- A floor pad for the levelling foot of a studio cabinet, fixed for good to the head of an M8 x 25 hexagon bolt (head 13 mm across flats, 5.3 mm high).
- Datum: the floor. The bolt points up, and at least 23 mm of its shank must stay free above the pad.
- The leg above ends in a flat steel face, 25 x 22 mm. With the foot screwed right in, this face rests on the pad, no more than 22 mm above the floor.
- The user turns the pad by hand, or with a spanner when the cabinet is heavy. The bolt must turn with it.
- Load: 725 N downwards; 300 N sideways when the cabinet is dragged.
- Wood, tile or carpet, sometimes mopped.
- 8,000 a year.

At 8,000 a year, moulding PA6 straight over the bolt's head saves an assembly step, and the head's hexagon keys the two together. Nylon is tough and does not rust on a wet floor.

The pad is 20 mm high. Its base is 28.5 mm across, with 18 ribs that bring it to 30 mm for the fingers. Above it stands a 16 mm hexagon for a spanner. With 1.5 mm of plastic over the head, 23.5 mm of shank stays free.

The underside is cored to keep most walls near 2 mm: one pocket under the head and six round it, with webs between. The foot of the hexagon, where it spreads to meet the base, is still 4 to 5 mm thick and may sink or hold voids. Under the head a ring of about 41 mm² lies directly over the hub's wall, so 725 N gives 18 MPa.

Outside faces and pockets have 1° of draft, and the mould parts at the sole. The thinnest place is the 1.4 mm beside the head's flats. It needs a test under the 300 N side load. The round shank does not set the head's angle in the mould, so the bolt must be loaded and held with its flats parallel to the outer hexagon's: turned by 30°, its corners would leave only 0.4 mm.

The model, in FreeCAD:

```python
"""Foot pad."""

from math import cos, radians, sin, tan

import FreeCAD as App
import Part
from FreeCAD import Vector

PAD_D, PAD_H, RIBS, RIB_D = 28.5, 9, 18, 2
HEX_AF, HEX_H, SKIRT_AF, SKIRT_H = 16, 8, 21, 3
PAD_WALL, PAD_WEB, PAD_HUB_D, PAD_FILLET, DRAFT = 2, 2, 16, 0.8, 1  # cored underside
STEM_D = 8
STEM_L = 25
STEM_HEAD_H = 5.3
STEM_SEAT = 18.5

ORIGIN, X_AXIS, Z_AXIS = Vector(0, 0, 0), Vector(1, 0, 0), Vector(0, 0, 1)


def slope(angle):
    return tan(radians(angle))


def across_corners(flats):
    return flats / cos(radians(30))


def hexagon_wire(flats, z):
    radius = across_corners(flats) / 2
    corners = [
        Vector(radius * cos(radians(a)), radius * sin(radians(a)), z)
        for a in range(0, 360, 60)
    ]
    return Part.makePolygon(corners + [corners[0]])


def polygon_face(points):
    return Part.Face(Part.makePolygon(points + [points[0]]))


def make_foot_stem():
    """ISO 4017 M8 x 25."""
    shank = Part.makeCylinder(STEM_D / 2, STEM_L, Vector(0, 0, -STEM_L))
    head = Part.Face(hexagon_wire(13, 0)).extrude(Vector(0, 0, STEM_HEAD_H))
    return head.fuse(shank)


def pad_pockets():
    """One pocket under the stem's head, and six round the hub with webs between them."""
    hub, deep = PAD_HUB_D / 2, STEM_SEAT - STEM_HEAD_H - PAD_WALL
    rim, height = PAD_D / 2 - PAD_WALL, PAD_H - PAD_WALL
    lean = height * slope(DRAFT)
    pockets = polygon_face([
        Vector(0, hub, 0),
        Vector(0, rim, 0),
        Vector(0, rim - lean, height),
        Vector(0, hub + lean, height),
    ]).revolve(ORIGIN, Z_AXIS, 360)

    foot, top = PAD_WEB / 2 - PAD_H * slope(DRAFT), PAD_WEB / 2
    web = polygon_face([
        Vector(-foot, -PAD_D, 0),
        Vector(foot, -PAD_D, 0),
        Vector(top, -PAD_D, PAD_H),
        Vector(-top, -PAD_D, PAD_H),
    ]).extrude(Vector(0, 2 * PAD_D, 0))
    for turn in (0, 60, 120):
        pockets = pockets.cut(web.rotated(ORIGIN, Z_AXIS, turn))
    edges = [e for e in pockets.Edges if e.CenterOfMass.z > 0.01]
    pockets = pockets.makeFillet(PAD_FILLET, edges)

    cone = Part.makeCone(hub - PAD_WALL, hub - PAD_WALL - deep * slope(DRAFT), deep)
    edges = [e for e in cone.Edges if e.CenterOfMass.z > deep - 0.01]
    middle = cone.makeFillet(PAD_FILLET, edges)
    return pockets.fuse(middle)


def pad_form():
    """The ribbed pad with its spanner hexagon."""
    body = Part.makeCone(PAD_D / 2, PAD_D / 2 - PAD_H * slope(DRAFT), PAD_H)
    # on the -X side the rib's seam lies inside the pad
    rib = Part.makeCone(
        RIB_D / 2,
        RIB_D / 2 - PAD_H * slope(DRAFT),
        PAD_H,
        Vector(-(PAD_D / 2 - RIB_D / 8), 0, 0),
    )
    ribs = [rib.rotated(ORIGIN, Z_AXIS, i * 360 / RIBS) for i in range(RIBS)]
    hexagon = Part.makeLoft(
        [
            hexagon_wire(SKIRT_AF, PAD_H),
            hexagon_wire(HEX_AF, PAD_H + SKIRT_H),
            hexagon_wire(HEX_AF - 2 * HEX_H * slope(DRAFT), PAD_H + SKIRT_H + HEX_H),
        ],
        True,  # solid
        True,  # ruled
    )
    return body.multiFuse(ribs).removeSplitter().fuse(hexagon).removeSplitter()


stem = make_foot_stem().rotated(ORIGIN, X_AXIS, 180).translated(Vector(0, 0, STEM_SEAT))

result = pad_form().cut(pad_pockets()).cut(stem)
Part.show(result)
```
